A robot's 0.7 kg head nods on a servo in its neck. This part takes the servo's shaft on the right and carries the head's frame.

Datum: nodding axis, servo's middle x=0, head upright; mm.

- Servo and its holder: flat flank at x 12.
- Shaft: Ø8 from x 12.2 to 17.5, six flutes of Ø2.2 to a root of Ø6.5, the middle pair pointing up and down, the others 45° beside them.
- Head frame: upright face 39.5 ahead of the axis; screws of 2.5 at x 22, 29 and 47 above it.
- Stop peg on the neck: Ø4.4, 8.5 ahead and 19 below, ending at x 15.5.
- Neck cover: inside radius 34.9 round the axis, floor 23.7 below it, open at the top; its front rim stands 5 above the axis.
- Travel: 15° down to 25° up, then a stop within 2°.
- Torque: 1 N m, where the clutch slips.
- Sideways play: 0.1 at most on this side.
- 10,000 a year.

The part joins a splined socket, an arm, a foot and a stop, and must be stiff, so it is moulded in glass-filled nylon.

The socket follows the shaft's flutes, so 1 N m passes without a screw. Round it, a disc of 25 mm faces the servo's flank at 0.08 mm. The sole's 2.8 mm holes let it shift 0.15 mm either way on the 2.5 mm screws, so left to chance the disc could bind or stand 0.23 mm off, against the 0.1 mm allowed. A 0.08 mm feeler must therefore lie between disc and flank, and the disc be pressed against it, while the screws are tightened.

The arm is 4.5 mm deep, but hollowed from outside to a 2 mm web with a 2 mm rim. That keeps the wall even and the edges stiff. It ends in a sole 3.5 mm thick on the head's frame. The screws stand 18 mm apart, so 1 N m loads each by about 56 N.

Two horns reach round the stop peg. The peg runs at a radius of 20.8 mm and covers 6.1° on each side of its middle. With 40° of travel and 1.5° beyond each end, the gap between the horns is 55°. A slide forms the sole and its holes.

The model, in CadQuery:

```python
"""Tilt drive bracket.

The origin is the middle of the robot's face: x right, y up, z backward. The nodding axis runs along x at y -67, z 57.5.
"""

from math import asin, atan2, cos, degrees, hypot, radians, sin
import cadquery as cq

DRAFT = 0.6  # ribs, pockets and bosses
SCREWS = {"long": (2.5, 12)}
FACE_Y, FACE_Z = 57.5, 67  # middle of the face from the neck
RANGES = {"tilt": (-15, 25)}
TILT_FLOAT = 0.08
TILT_PEG, TILT_PEG_D, TILT_OVERRUN = (8.5, -19), 4.4, 1.5  # on the yoke, between two horns of the drive bracket; degrees beyond the range
BRACKET_SCREWS, BRACKET_FOOT, BRACKET_SOLE = [(22, -20), (22, -38)], 18, (-42.5, -15.5, 3.5)  # sole: from, to, thickness
BRACKET_X = (13, 17.5, 26.5)  # inner face, outer face, end of the foot
SERVO_H = 24
SHAFT_D = 8
SPLINE_ROOT, FLUTE_D, FLUTES = 6.5, 2.2, (-45, 0, 45, 135, 180, 225)  # six round flutes; the two wide lands clock the shaft
SHAFT_Z = (5.6, 16.6, 19.5, 24.2, 29.5)  # foot, collar from and to, start of the spline, tip

HUB_FACE, SOCKET_FLOOR = SERVO_H / 2 + 0.3, SHAFT_Z[4] - SERVO_H / 2 + 0.2  # of a fork that straddles a servo, from its middle
YOKE_HALF = SERVO_H / 2
PIVOT = (-FACE_Z, FACE_Y)
THRUST_FACE = YOKE_HALF + TILT_FLOAT


def across(x, at=(0, 0)):
    """Sketch in y and z, drawn along x."""
    return cq.Workplane("YZ", origin=(x, *at))


def polar(radius, angle):
    return radius * cos(radians(angle)), radius * sin(radians(angle))


def sector(start, end, radius, thick=2.5):
    """A drafted sector about the pivot, between two angles."""
    plane = across(BRACKET_X[0], PIVOT)
    wedge = plane.polyline([(0, 0), polar(90, start), polar(90, end)]).close().extrude(thick, taper=DRAFT)
    return wedge.intersect(across(BRACKET_X[0], PIVOT).circle(radius).extrude(thick, taper=DRAFT))


def shaft_socket(play=0.12):
    """Takes the spline of a servo shaft; its ribs bear 16 MPa when the clutch slips at 1 N m."""
    depth = SOCKET_FLOOR - HUB_FACE
    socket = across(HUB_FACE, PIVOT).circle((SHAFT_D + play) / 2).extrude(depth, taper=DRAFT)
    flute = (
        across(HUB_FACE, PIVOT)
        .moveTo((SPLINE_ROOT + FLUTE_D) / 2, 0)
        .circle((FLUTE_D - play) / 2)
        .extrude(depth, taper=-DRAFT)
    )
    for angle in FLUTES:
        socket = socket.cut(flute.rotate((0, *PIVOT), (1, *PIVOT), angle))

    # lead-in chamfer at the mouth
    r, lead = (SPLINE_ROOT + 0.3) / 2, 0.5
    mouth = (
        cq.Workplane("XZ", origin=(HUB_FACE, *PIVOT))
        .polyline([(0, 0), (0, r + lead), (lead, r), (0.6, r), (0.6, 0)])
        .close()
        .revolve(360, (0, 0), (1, 0))
    )
    return socket.union(mouth)


def tilt_bracket():
    (y, z), (inner, outer, toe), (low, high, thick) = PIVOT, BRACKET_X, BRACKET_SOLE
    arm = [(y - 5, z - 4.5), (low, BRACKET_FOOT), (high, BRACKET_FOOT), (y + 4.5, z + 5)]
    bracket = across(inner).polyline(arm).close().extrude(outer - inner, taper=DRAFT)
    pocket = (
        across(outer)
        .polyline(arm)
        .close()
        .offset2D(-2, "intersection")
        .extrude(inner + 2 - outer, taper=DRAFT)
    )
    top = BRACKET_FOOT + thick + 0.08
    foot = (
        across(inner)
        .moveTo((low + high) / 2, top / 2)
        .rect(high - low, top)
        .extrude(toe - inner, taper=DRAFT)
        .intersect(cq.Workplane("XY", origin=(0, 0, BRACKET_FOOT)).box(200, 200, 32, centered=(True, True, False)))
    )
    boss = across(inner, PIVOT).circle(14 / 2).extrude(SOCKET_FLOOR + 1.3 - inner, taper=DRAFT)
    thrust = across(THRUST_FACE, PIVOT).circle(25 / 2).extrude(14.2 - THRUST_FACE)  # on servo and yoke
    holes = (
        cq.Workplane("XY", origin=(0, 0, BRACKET_FOOT))
        .pushPoints(BRACKET_SCREWS)
        .circle((SCREWS["long"][0] + 0.3) / 2)
        .extrude(thick + 1)
    )
    return bracket.cut(pocket).union(foot).union(boss).union(thrust).cut(holes)


radius, peg = hypot(*TILT_PEG), degrees(atan2(-TILT_PEG[0], TILT_PEG[1]))
beyond = degrees(asin(TILT_PEG_D / 2 / radius)) + TILT_OVERRUN
bowed, raised = (peg - limit + side * beyond for limit, side in zip(RANGES["tilt"], (1, -1)))

result = (
    tilt_bracket()
    .union(sector(raised - 18, bowed + 18, radius - (TILT_PEG_D + 1.5) / 2))
    .union(sector(raised - 18, raised, radius + 2))  # horns
    .union(sector(bowed, bowed + 18, radius + 2))
    .cut(across(THRUST_FACE, PIVOT).circle((SHAFT_D + 0.5) / 2).extrude(HUB_FACE - THRUST_FACE))
    .cut(shaft_socket())
)
```
